A stepper motor and belt drive sit in a sheet-metal box at the left end of a router's gantry. This part is the outer wall of that box. It must let the motor's heat out and keep falling water off the drive.

Datum: middle of the box's lower edge, seen from outside.
- A hood of 1.5 mm sheet forms front, top and back, and meets this part along its edges. It is 433 deep.
- The hood's top is 405 high from the front to 35 behind the middle. From there it slopes down to 263 high at the back.
- Along the level top, the hood's outer corner is cut away 20 x 20, and this part must close it at 45°. The cut runs on down the slope, narrowing to nothing 68 behind the middle, and must be closed there too.
- Nothing may stand out more than 10.
- No load but handling; spray and stone dust outside.
- 60 boxes a year.

I make the wall from the hood's own 1.5 mm DC01, so that the two weld evenly and take one powder coat.

Heat leaves through 16 louvres in two columns, each 70 x 10 and standing out 4. They open downward, so water running down the wall passes over them. A turret punch presses them with one standard tool while it cuts the outline, which suits 60 a year better than a die for the whole panel.

After punching, a single bend folds the upper edge inward at 45° to close the hood's cut corner. The lip starts at 385 high and rises 18.9, which stops it 1.1 short of the hood's top. It ends 35 behind the middle, where the slope begins. Behind that the flat's edge falls from 383.5 high to 379, where it meets the slope 68 behind the middle, then follows it down to 263 at the back edge.

A patch of the same 1.5 mm DC01 closes the cut on the slope. Without it, a hole about 33 along the wall and 27 up the lip's end would stay open between the lip, the flat and the hood, and water would drop through it beside the drive. The lip can't simply run on, as it would stand clear of the falling slope. The patch therefore tilts down toward the back. It measures 33 along the wall, 27 up the lip's end and 7 along its top, which leaves the weld less than 2 to fill at the hood. It is welded in all round before the powder coat.

CAD program (build123d, mm):

```python
"""Left box side. The origin is the middle of its lower edge, on the outer face: x points to the front, y up and z outward. BOX_Z, BOX_SLOPE and BOX_LOUVRES give heights above the floor, where the box's lower edge is at 902."""

from build123d import *

DOWN = (0, 0, -1)
RIGHT = (1, 0, 0)
SHEET, BEND_R = 1.5, 1.5  # all covers
FOOT_L = 430
BOX_Z = (902, 1307)
BOX_CHAMFER = 20
BOX_D = FOOT_L + 2 * SHEET
BOX_SLOPE = (35, 1165)  # where the top ends, behind the middle, and the height at which the back begins
CUT_END = 68  # where the hood's cut narrows to nothing, behind the middle
BOX_LOUVRES = ((-65, 65), 975, 21, 8)  # columns, lowest, pitch, count
LOUVRE = (70, 10, 4)


def level(points, z):
    return [(x, y, z) for x, y in points]


def outline(points, plane=Plane.XY):
    return plane * Face(Wire.make_polygon([(x, y, 0) for x, y in points]))


def bent_section(points, t, r, plane):
    """Sheet of thickness t inside a line that turns left at each corner, with the inner radius r."""
    ways = [(Vector(b) - Vector(a)).normalized() for a, b in zip(points, points[1:])]
    left = [Vector(-w.Y, w.X) for w in ways]
    mitres = [left[0], *((a + b) / (1 + a.dot(b)) for a, b in zip(left, left[1:])), left[-1]]
    outer, inner = [Vector(p) for p in points], [Vector(p) + m * t for p, m in zip(points, mitres)]
    with BuildSketch(plane) as section:
        with BuildLine():
            FilletPolyline(*outer, radius=r + t)
            FilletPolyline(*inner, radius=r)
            Line(outer[0], inner[0])
            Line(outer[-1], inner[-1])
        make_face()
    return section.sketch


def profile(points):
    """A section (x, z) on the XZ plane, to extrude along y."""
    return outline(points, Plane.XZ)


def louvre_hood():
    length, width, high = LOUVRE
    with BuildPart() as hood:
        extrude(profile([(-length / 2, -SHEET), (length / 2, -SHEET), (length / 2, 0), (length / 2 - high, high), (high - length / 2, high), (-length / 2, 0)]), width / 2, both=True)
        extrude(outline([(-width / 2, -SHEET), (width / 2, -SHEET), (width / 2, 0), (-width / 2, high)], Plane.YZ), length, both=True, mode=Mode.INTERSECT)
    return hood.part


def louvre_places(columns, lowest, pitch, count):
    return [(x, lowest + k * pitch) for x in columns for k in range(count)]


def louvres(places):
    """Pressed out of a sheet whose face lies on z = 0; they open toward -y."""
    hood = louvre_hood()
    with Locations(*level(places, 0)):
        add(hood)
    with Locations(*level(places, -SHEET)):
        add(hood, mode=Mode.SUBTRACT)


def box_side_blank():
    high, lip = BOX_Z[1] - BOX_Z[0] - BOX_CHAMFER, BOX_CHAMFER - 1.1
    knee, shoulder = BOX_SLOPE[1] - BOX_Z[0], high - SHEET
    fall = (CUT_END - BOX_SLOPE[0]) * (BOX_Z[1] - BOX_SLOPE[1]) / (BOX_D / 2 - BOX_SLOPE[0])
    foot, tip, rise = Vector(BOX_SLOPE[0], shoulder, 0), Vector(CUT_END, BOX_Z[1] - BOX_Z[0] - fall, 0), Vector(0, lip, -lip)
    patch = [foot, tip, foot + rise + (tip - foot) * 0.2, foot + rise]  # from the lip's end to the hood's cut slope, welded in
    with BuildPart() as side:
        extrude(bent_section([(high + lip, -lip), (high, 0), (0, 0)], SHEET, BEND_R, Plane.YZ.offset(-BOX_D / 2)), BOX_D / 2 + BOX_SLOPE[0], dir=RIGHT)
        extrude(outline([(0, 0), (BOX_D / 2, 0), (BOX_D / 2, knee), (tip.X, tip.Y), (foot.X, foot.Y), (0, shoulder)]), SHEET, dir=DOWN)
        extrude(Face(Wire.make_polygon(patch)), SHEET, dir=Vector(0, -1, -1).normalized())
    return side.part


def box_louvres():
    return [(x, z - BOX_Z[0]) for x, z in louvre_places(*BOX_LOUVRES)]


def make_right_box_side():
    with BuildPart() as side:
        add(box_side_blank())
        louvres(box_louvres())
    return side.part


with BuildPart() as side:
    add(mirror(make_right_box_side(), Plane.YZ, mode=Mode.PRIVATE))

result = side.part
```
